- Holds one rubber end buffer beside the tip of a gantry boom. Two of these parts, one above the other, stop a 0.9 t saddle from 0.5 m/s.
- Datum: the first of two M20 threads in the boom's end plate. The second is 408 mm along, on the same level.
- The end plate's edge is at 437 mm. The buffer's axis is at 513 mm, beyond that edge.
- Buffer: 80 mm across, with an M16 thread in its back, bolted from the far side.
- Load: 11 kN on the buffer, pulling the part away from the end plate.
- A signal lamp must fit over the first M20 bolt on one of the two, by M6 screws 36 mm to each side of it.
- Yearly need: 80.

The buffer lies 105 mm beyond the nearer bolt, and the blow tries to peel the part off the boom. That makes it a beam in bending, and a plain flat bar is enough: 20 mm S235, cut from plate, 625 x 116.

The weakest section is at the 22 mm hole of the nearer M20 bolt, where 94 mm of width remain. There the stress is 11,000 × 105 / (94 × 20² / 6) = 184 MPa. That is below yield, and it arises only in a crash.

The bar ends 44.5 mm past the buffer's axis, so it backs the whole 80 mm face. The corners at that end are bevelled. An 18 mm hole takes the buffer's bolt. Both bars get the two blind M6 threads for the lamp, so that they stay interchangeable.

Without its five holes the bar could be neither bolted to the boom nor given its buffer. They lie on its centre line, measured from the first M20 thread, which lies 67.5 mm from the square end: 22 mm through at 0 and 408 mm, 18 mm through at 513 mm, and M6 at 36 mm to each side of the first, drilled 14 mm deep and threaded 12 mm from the face away from the end plate.

The part in OpenSCAD (millimetres):

```openscad
// Stop bar, with its holes.
//
// The origin is the middle of the face that lies on the boom's end plate, and z points away from the plate.
// The brief's datum, the first M20 thread, is at x = -245, y = 0.

$fn = 96;

eps = 0.5;
PITCH = 1;  // M6, ISO 261
FLANGE = 20;
STOP_BAR = [625, 116];

module through_hole(d) {
    translate([0, 0, -eps])
        cylinder(d = d, h = FLANGE + 2 * eps);
}

// The room that drill and tap leave, down from z = 0.
module tapped_hole(d, depth, thread) {
    core = (d - PITCH) / 2;
    rotate_extrude()
        polygon([
            [0, eps],
            [d / 2, eps],
            [d / 2, -thread],
            [core, -thread],
            [core, -depth],
            [0, -depth - core / tan(59)]
        ]);
}

module outline() {
    x = STOP_BAR[0] / 2;
    y = STOP_BAR[1] / 2;
    polygon([[-x, -y], [295, -y], [x, -40], [x, 40], [295, y], [-x, y]]);
}

difference() {
    linear_extrude(FLANGE) outline();

    // M20 bolts into the end plate
    for (x = [-245, 163])
        translate([x, 0, 0]) through_hole(22);

    // the buffer's M16 bolt
    translate([268, 0, 0]) through_hole(18);

    // M6 threads for the signal lamp
    for (x = [-281, -209])
        translate([x, 0, FLANGE]) tapped_hole(6, depth = 14, thread = 12);
}
```
